Please design the upper half of a slide-in battery case. Measure from the front of the case, at the seam with the lower half.

The tray's rim is 72.2 x 34.6 mm with 1.8 mm corners and a 0.9 mm wall. Its rear wall has a notch 15.8 mm wide at the seam, narrowing 3 degrees a side down to the floor, 9.4 mm below. You close that notch, but for the latch's tongue: it runs out at floor level, 0.95 mm thick, and must be free to lift 0.7 mm there. The latch's paddle stands behind the notch, at 74.7 mm, and needs about 2 mm of travel and then a stop.

Two cells reach 7.4 mm above the seam, from 1.3 to 67.3 mm, and need 1.4 mm to swell. An upright board, 0.8 mm thick, starts at 69.2 mm. Its 16.4 mm wide tab rises to 13.1 mm and carries a forward-facing socket, 13.2 mm wide, from 64.4 mm back. The tab must not bend as the battery is plugged in or pulled out.

The ceiling is at 10.0 mm as far back as 63.3 mm, at 14.6 mm from there to 74 mm, where the edge of the open battery door dips in, and at 16 mm behind that. The user draws the pack out rearward by your part. One million a year.

The lid is a thin box that must close a case, shield a socket and serve as a handle, so I mould it in one piece in PC-ABS, which welds to a tray of the same plastic.

Walls of 0.9 mm put the roof's inside 8.9 mm above the seam. That leaves 1.5 mm over the cells and 0.2 mm under the ceiling. Behind the ceiling's end a hood, open to the front, rises to 14.4 mm round the socket. Ribs before and behind the board's tab, with 0.1 mm of gap, take the push and pull of plugging.

A panel runs down from the hood and closes the tray's notch, all but the lowest 1.7 mm, where the latch's tongue has 0.75 mm above it to lift. It tapers by 3 degrees a side, so the mould's halves shut on it without rubbing, and it stops the paddle after about 2 mm. The lip above it has a raised edge for a fingertip.

Two lugs reach 4 mm into the tray, between cells and board, and locate the lid for welding. Each lug's upper part has narrowed by 0.07 mm on its front, back and inner face where the lower part begins, 1 mm above the seam. A lower part of full size would step out there and catch in the mould, so it starts 0.1 mm further in on those three faces.

The weld is ultrasonic, and a flat rim would have nothing to melt first. So a pointed ridge runs along it, 0.3 mm high, with 60 degrees between its flanks and a tip 0.04 mm wide. It melts to a film of at most 0.07 mm, which lifts the lid by as much and still leaves 0.13 mm under the ceiling.

CAD program (CadQuery, mm):

```python
"""Battery lid. x points rearward and z up; the front of the case, at the seam, lies at x = -12.28, z = 29."""

import math
import cadquery as cq


def tan(degrees):
    return math.tan(math.radians(degrees))


WALL, THIN = 1.0, 0.9  # shells; ribs, covers, plates and the battery's case
DRAFT, SHUT_OFF = 1.0, 3.0  # of walls; of edges along which the mould's halves shut on each other
BULKHEAD_X = -13.3
BAY_FLOOR = 19.5
BOARD_T = 0.8
PACK, PACK_Z, PACK_SEAM = (BULKHEAD_X + WALL + 0.02, 59.9, 17.3), (BAY_FLOOR + 0.05, 38.8), 29.0
CELL, CELL_X = (66.0, 32.0, 7.9), -11.0  # 1.5 mm stay free over the two cells, for 9 % of swelling
HOOD, PACK_BOARD_X, BOARD_TAB = (52.0, 9.4, 43.4), 56.9, 8.2  # the hood: front, half width, top; the board's tab: half width
PACK_PANEL, PANEL_HALF, PULL_LIP = (59.05, 60.25), 7.8, 63.5  # the lid's rear panel: from, to; its half width at the seam; the end of the lip over it
CONTACT_Z = 40.7
WELD_RIDGE = (0.3, 0.04, 60)  # height, width of the tip, angle between the flanks


def prism(x0, x1, y0, y1, z0, z1, draft=DRAFT / 2, radius=0):
    """The rectangle at z0, drawn to z1 and narrowing by the draft."""
    by = abs(z1 - z0) * tan(draft)
    start = cq.Sketch().rect(x1 - x0, y1 - y0)
    end = cq.Sketch().rect(x1 - x0 - 2 * by, y1 - y0 - 2 * by)
    if radius:
        start = start.vertices().fillet(radius).reset()
        end = end.vertices().fillet(radius - by).reset()
    return (
        cq.Workplane("XY", origin=((x0 + x1) / 2, (y0 + y1) / 2, z0))
        .placeSketch(start, end.moved(cq.Location(cq.Vector(0, 0, z1 - z0))))
        .loft(ruled=True)
    )


def across(profile, half=45):
    """A side profile (x, z), drawn across the body."""
    return cq.Workplane("XZ").polyline(profile).close().extrude(half, both=True)


def pack_half(wall=0.0):
    """The lid, from the seam to its roof."""
    x0, x1, half = PACK
    return (
        prism(x0 + wall, x1 - wall, wall - half, half - wall, PACK_SEAM - wall, PACK_Z[1] - wall, radius=1.8 - wall)
        .faces(">Z").edges().fillet(1.5 - wall)
    )


def weld_ridge():
    """Runs along the middle of the rim, and melts first in ultrasonic welding."""
    (x0, x1, half), (high, tip, angle) = PACK, WELD_RIDGE
    root, low = PACK_SEAM + 0.1, PACK_SEAM - high
    foot = tip / 2 + (root - low) * tan(angle / 2)

    def flank(by, draft):
        by += THIN / 2
        return prism(x0 + by, x1 - by, by - half, half - by, root, low, draft, 1.8 - by)

    return flank(-foot, angle / 2).cut(flank(foot, -angle / 2))


def pack_hood(wall=0.0):
    front, half, top = HOOD
    mouth = [(front + (z - CONTACT_Z) * tan(SHUT_OFF), z) for z in (30, 50)]
    return prism(
        front - 1, PACK[1] - 0.1 - wall, wall - half, half - wall, PACK_Z[1] - 1.5, top - wall
    ).intersect(across([*mouth, (70, 50), (70, 30)]))


def panel_plan():
    """Seen from the tail: an outline that narrows up and down from its widest line, where the mould parts."""
    right = [(PANEL_HALF - abs(z - PACK_SEAM) * tan(SHUT_OFF), z) for z in (PACK_Z[0], PACK_SEAM, HOOD[2] + 1)]
    left = [(-y, z) for y, z in reversed(right)]
    return cq.Workplane("YZ").polyline(right + left).close().extrude(99)


def pack_panel():
    """Closes the tray over the latch, and stops its travel."""
    return prism(
        PACK_PANEL[0] - 0.2, PACK_PANEL[1] + 0.1, -10, 10, HOOD[2], PACK_Z[0] + 1.7
    ).intersect(panel_plan())


def pull_lip():
    top = HOOD[2]
    rounded = [(PULL_LIP, top - 1.1, 0.3), (PULL_LIP - 0.05, top + 0.8, 0.4), (PULL_LIP - 1.1, top + 0.8, 0.3)]
    lip = across([
        (PACK[1] - 0.8, top - 1.1),
        *((x, z) for x, z, _ in rounded),
        (PULL_LIP - 1.3, top),
        (PACK[1] - 0.8, top),
    ])
    for x, z, radius in rounded:
        lip = lip.edges(cq.selectors.NearestToPointSelector((x, 0, z))).fillet(radius)
    return lip.intersect(panel_plan())


def cheek(x0, x1):
    _, half, top = HOOD
    return prism(x0, x1, 0.5 - half, 1.3 - BOARD_TAB, top - 0.5, PACK_Z[1] - THIN)


def lug(out, by, z0, z1):
    return prism(
        CELL_X + CELL[0] + 0.3 + by, PACK_BOARD_X - 0.1 - by,
        THIN - PACK[2] + out, 2.3 - PACK[2] - by,
        z0, z1,
    )


back = PACK_BOARD_X + BOARD_T
lid = (
    pack_half().union(pack_hood())
    .cut(pack_half(THIN)).cut(pack_hood(THIN))
    .union(pack_panel()).union(pull_lip())
)

ribs = [
    # the board's tab stands between these ribs, which take the plug's push and pull
    cheek(PACK_BOARD_X - 1.2, PACK_BOARD_X - 0.1),
    cheek(back + 0.1, PACK[1] - 0.6),
    # lugs locate it for welding; their lower part starts further in, so that it draws
    lug(-0.3, 0, PACK_Z[1] - 0.5, PACK_SEAM),
    lug(0.1, 0.1, PACK_SEAM + 1, PACK_SEAM - 4),
]
for rib in ribs:
    lid = lid.union(rib).union(rib.mirror("XZ"))

result = lid.union(weld_ridge())
```
